- Carries the tyre of a drive wheel on a 1,000 kg warehouse robot and bolts straight to the gearbox's turning flange.
- Datum: the flange's face, z outward.
- Flange: 63 mm across, eight M6 threads 14 deep on a 50 circle.
- Tyre: bore 170, outside 200, from z = -3 to 47, moulded and bonded in place.
- Inboard, the fixed gearbox nose ends at z = -5.
- For service the wheel can move outward 8 mm at most, then must drop straight down.
- Loads: 1.85 kN on the tyre, 100 N m peak drive and braking torque.
- Indoor use, 4,000 pieces a year.

Service access decides the shape. The inboard side is one flat face with a recess only 3 mm deep that centres on the flange. Drawn outward by that much, the wheel is free to drop.

I sand cast it in ductile iron and turn the pilot, the flange face and the tyre seat. The tyre then runs true to the gearbox.

The web lies at the inboard side, 10 mm thick, and 9 mm under the screws. M6 × 20 screws therefore reach 11 mm into the flange. At 100 N m each of the eight has 100/0.025/8 = 500 N to hold by friction, well within an M6's grip.

The rim is 50 mm wide and 7 mm thick at its outer edge, 8.5 near the web. Six 25 mm windows take out about 0.2 kg.

The model, in CadQuery:

```python
"""Wheel hub. Flat on the gearbox's side: drawn off its pilot, the wheel drops out of its well.
That flat side lies on z = 0 here, and the flange's face, the brief's datum, at z = 3; z points outward."""

import cadquery as cq

WHEEL_W = 50
HUB_D = 170
HUB_WEB = 12
HUB_PILOT_D = 63
HUB_PCD = 50
HUB_WINDOW_D, HUB_WINDOW_R = 25, 56

HUB_RIM_R, HUB_BORE_R, HUB_SEAT = HUB_D / 2 - 7, 15, 3

hub = (
    cq.Workplane("XZ")
    .polyline([(HUB_BORE_R, HUB_SEAT), (HUB_PILOT_D / 2, HUB_SEAT), (HUB_PILOT_D / 2, 0), (HUB_D / 2, 0), (HUB_D / 2, WHEEL_W),
               (HUB_RIM_R, WHEEL_W), (HUB_RIM_R - 1.5, HUB_WEB - 2), (38, HUB_WEB - 2), (36, HUB_WEB), (HUB_BORE_R, HUB_WEB)])
    .close()
    .revolve(360, (0, 0, 0), (0, 1, 0))
    .edges("%CIRCLE")
    .filter(lambda e: abs(e.radius() - (HUB_RIM_R - 1.5)) < 0.01)
    .fillet(4)
)

bolts = cq.Workplane("XY").polarArray(HUB_PCD / 2, 0, 360, 8).circle(6.6 / 2).extrude(WHEEL_W)
windows = cq.Workplane("XY").polarArray(HUB_WINDOW_R, 0, 360, 6).circle(HUB_WINDOW_D / 2).extrude(WHEEL_W)

result = hub.cut(bolts).cut(windows)
```
